Design the fixed ring of a robot reducer's output bearing, which is also the unit's housing. Measure from its back face.

- Host: 110 mm bore; twelve M4 bolts pass right through on a 102 mm circle, the first at 15°.
- Back: a gear flange with an 89.99 mm pilot, 0.85 mm high, and four M3 screws on the same circle at 0°, 90°, 180° and 270°, reaching 5.6 mm in. An O-ring, 92 x 1, seals this joint.
- Inside: 36 crossed rollers, 6 x 5.8 mm, on an 85 mm circle, centred at 6.9 mm. The turning inner ring is 84 mm across, and the rollers go in through a plugged hole in it.
- Front: a lip seal, 94 mm outside, sits from 13.6 to 18.1 mm.

The bearing takes 28.9 kN static across the axis, and the bolted joint 284 N m. It runs greased and indoors. We need 3,000 a year.

The ring has to be a hard raceway and a drilled housing at once. I use 100Cr6, forged and turned, with only the raceway induction hardened, then ground. The bolt holes and threads stay soft.

The raceway is a 90° vee, so that each flank meets every second roller. A 1.1 mm groove at its root lets the grinding wheel run out. From that groove to the bolt holes there is 2.0 mm of steel. The 86 mm bore leaves 1 mm all round the inner ring.

At the back, a 90 mm seat 1.5 mm deep takes the 0.85 mm pilot without bottoming. Outside it, a face groove 1.5 wide and 0.8 deep squeezes the 1 mm O-ring cord by a fifth. The M3 threads are 6.5 mm deep for screws that enter 5.6.

At the front, the seal's seat has a lead-in 1 mm long at 25°, and a 92 mm relief behind it gives the lip room. The ring is 18.1 mm wide, flush with the seal.

The model, in CadQuery:

```python
"""Outer ring. Outer ring of the crossed roller bearing, which is also the housing."""

import math
import cadquery as cq

BODY_D = 110
FLANGE_T = 2.4
FLANGE_PCD = 102
FLANGE_HOLES = 12
BOLT_HOLE_D = 4.5
EDGE = 0.5  # chamfer on rims and lead-ins
SINK = 0.2  # chamfer at the mouth of a hole
PILOT_D = 90  # bore of the seat that centres the gear flange's pilot
PILOT_SEAT = 1.5  # depth of the bore that takes it
SCREWS = 4
SCREW_D = 3
SCREW_PITCH = 0.5
SCREW_THREAD = 6.5  # depth of thread
TAP_RUN_OUT = 1.1  # drilled depth under a blind thread, for a bottoming tap
DRILL_POINT = 140
ROLLER_D = 6
ROLLER_PCD = 85
ROLLER_Z = 9.3  # from the gear flange's outer face, which lies FLANGE_T behind this ring's back
RACE_PLAY = 0.02  # across a roller; in fact graded rollers take it up and preload the bearing
RACE_HALF = (ROLLER_D + RACE_PLAY) / math.sqrt(2)  # half the diagonal of the square between the raceways
RELIEF_W = 1.1  # groove at the root of each raceway, as deep as its apex
OUTER_W = 18.1
OUTER_BORE = 86
SEAL_D = 94
SEAL_W = 4.5
SEAL_RELIEF_D = 92  # room behind the seal's lip
SEAL_RELIEF = 0.5
SEAL_LEAD = 1  # length of the lead-ins that the seal passes
SEAL_SLOPE = math.tan(math.radians(25))
FLANGE_O_RING = (92, 1)  # bore and cord
GROOVE = (1.5, 0.8)  # width and depth


def polar(r, angle):
    return r * math.cos(math.radians(angle)), r * math.sin(math.radians(angle))


def on_circle(d, count, start=0):
    return [polar(d / 2, start + 360 * k / count) for k in range(count)]


FLANGE_BOLTS = on_circle(FLANGE_PCD, FLANGE_HOLES, 180 / FLANGE_HOLES)
FLANGE_SCREWS = on_circle(FLANGE_PCD, SCREWS)


def raceway(z, side):
    """Section of a 90 degree raceway with its relief groove, centred at z; side 1 in the outer ring, -1 in the inner."""
    r, half = ROLLER_PCD / 2, RELIEF_W / 2
    flank, floor = r + side * (RACE_HALF - half), r + side * RACE_HALF
    return [(r, z - RACE_HALF), (flank, z - half), (floor, z - half), (floor, z + half), (flank, z + half), (r, z + RACE_HALF)]


def groove_middle(o_ring):
    """Radius of the middle of a face groove whose inner wall holds the O-ring."""
    return o_ring[0] / 2 + GROOVE[0] / 2


def blind_thread(d, pitch, depth):
    """A blind tapped hole from z = 0 up: the thread, the drilled run-out and the drill's point."""
    core, drilled = (d - pitch) / 2, depth + TAP_RUN_OUT
    point = core / math.tan(math.radians(DRILL_POINT / 2))
    return (
        cq.Workplane("XZ")
        .polyline([(0, 0), (0, drilled + point), (core, drilled), (core, depth), (d / 2, depth), (d / 2, SINK), (d / 2 + SINK, 0)])
        .close()
        .revolve(360, (0, 0, 0), (0, 1, 0))
    )


bore, rim, seal, relief = OUTER_BORE / 2, BODY_D / 2, SEAL_D / 2, SEAL_RELIEF_D / 2
seat, pilot = OUTER_W - SEAL_W, PILOT_D / 2

section = [
    (bore, PILOT_SEAT + EDGE), (bore + EDGE, PILOT_SEAT),
    (pilot, PILOT_SEAT), (pilot, SINK), (pilot + SINK, 0),
    (rim - EDGE, 0), (rim, EDGE), (rim, OUTER_W - EDGE), (rim - EDGE, OUTER_W),
    (seal + SEAL_LEAD * SEAL_SLOPE, OUTER_W), (seal, OUTER_W - SEAL_LEAD), (seal, seat),
    (relief, seat), (relief, seat - SEAL_RELIEF), (bore, seat - SEAL_RELIEF),
]
race = cq.Workplane("XZ").polyline(raceway(ROLLER_Z - FLANGE_T, 1)).close().revolve(360, (0, 0, 0), (0, 1, 0))
groove = (
    cq.Workplane("XZ")
    .moveTo(groove_middle(FLANGE_O_RING), GROOVE[1] / 2)
    .rect(*GROOVE)
    .revolve(360, (0, 0, 0), (0, 1, 0))
)
ring = cq.Workplane("XZ").polyline(section).close().revolve(360, (0, 0, 0), (0, 1, 0)).cut(race).cut(groove)

# bolt holes, countersunk at both ends
for face in (cq.Workplane("back"), cq.Workplane("XY", origin=(0, 0, OUTER_W))):
    ring = (
        ring.copyWorkplane(face)
        .pushPoints(FLANGE_BOLTS)
        .cskHole(BOLT_HOLE_D, BOLT_HOLE_D + 2 * SINK, 90)
    )

screw_hole = blind_thread(SCREW_D, SCREW_PITCH, SCREW_THREAD)
for x, y in FLANGE_SCREWS:
    ring = ring.cut(screw_hole.translate((x, y, 0)))

result = ring
```
